Under a busway rail, a lever plate clamps a tap box in place, and this fixed bracket on the box's back wall holds the plate's screw and heel. Measured from the wall and the rail's lower edge, the M8 screw stands 38 mm out in a weld nut with a 10.4 mm collar and pulls down with up to 765 N; the plate's heel, a stirrup with a slot 52 mm wide, pushes up with 405 N at 73 mm out and 19 mm down, and must be kept from turning with the screw. The plate moves above the bracket with its edge 2 mm from the wall, the wall is flat to 34 mm down, and the free room ends 50 mm down and 100 mm out; 1,500 a year, indoors.

Screw and heel pull opposite ways, so the bracket bends most at the screw and hardly at all at the wall. There the heel gives 405 x 35 = 14,200 N mm. Beside the nut's hole the section is 77.5 x 3 mm, so the stress is 14,200 / (77.5 x 3² / 6) = 122 MPa, about half the yield of S235. The part is laser cut from 3 mm sheet, bent once to a 3 mm inside radius, welded and powder coated.

The shelf is 88 mm wide and 70 mm deep. From it a tongue 51.2 mm wide runs 8 mm further, through the stirrup's slot. The heel bears under this tongue, and 0.4 mm of play on each side keeps the plate from turning.

The leg on the wall points down. Above the shelf, its 3 mm would foul the plate, which passes 2 mm from the wall. It ends where the wall's flat ends. The 10.5 mm hole centres the nut by its collar.

The model, in CadQuery:

```python
"""Clamp bracket. The wall is at y = 0 and out is -y; z = 0 is the shelf's top, 16 mm below the rail's lower edge."""

import cadquery as cq

PLATE = 3  # sheet, and its inside bend radius
CLAMP_W = 88
CLAMP_Y = -38
STIRRUP_SLOT = 52
SHELF_OUT = 70
SHELF_TONGUE = 8
SHELF_LEG = 18
SHELF_R = 3
SHELF_PLAY = 0.4
WELD_NUT_HOLE = 10.5

tongue = STIRRUP_SLOT / 2 - SHELF_PLAY
bend = 2 * PLATE  # outside bend radius

# the leg under the shelf is welded to the wall
shelf = (
    cq.Workplane("YZ")
    .moveTo(0, -SHELF_LEG)
    .lineTo(0, -bend)
    .tangentArcPoint((-bend, 0), relative=False)
    .lineTo(-SHELF_OUT, 0)
    .lineTo(-SHELF_OUT, -PLATE)
    .lineTo(-bend, -PLATE)
    .tangentArcPoint((-PLATE, -bend), relative=False)
    .lineTo(-PLATE, -SHELF_LEG)
    .close()
    .extrude(CLAMP_W / 2, both=True)
    .edges("|Z")
    .edges("<Y")
    .fillet(SHELF_R)
)

# tongue for the plate's stirrup
tongue_end = -SHELF_OUT - SHELF_TONGUE
stirrup_tongue = (
    cq.Workplane("XY")
    .center(0, (tongue_end + CLAMP_Y) / 2)
    .rect(2 * tongue, CLAMP_Y - tongue_end)
    .extrude(-PLATE)
    .edges("|Z")
    .fillet(SHELF_R)
)

result = (
    shelf.union(stirrup_tongue)
    .faces(">Z")
    .workplane(origin=(0, CLAMP_Y, 0))
    .hole(WELD_NUT_HOLE)
)
```
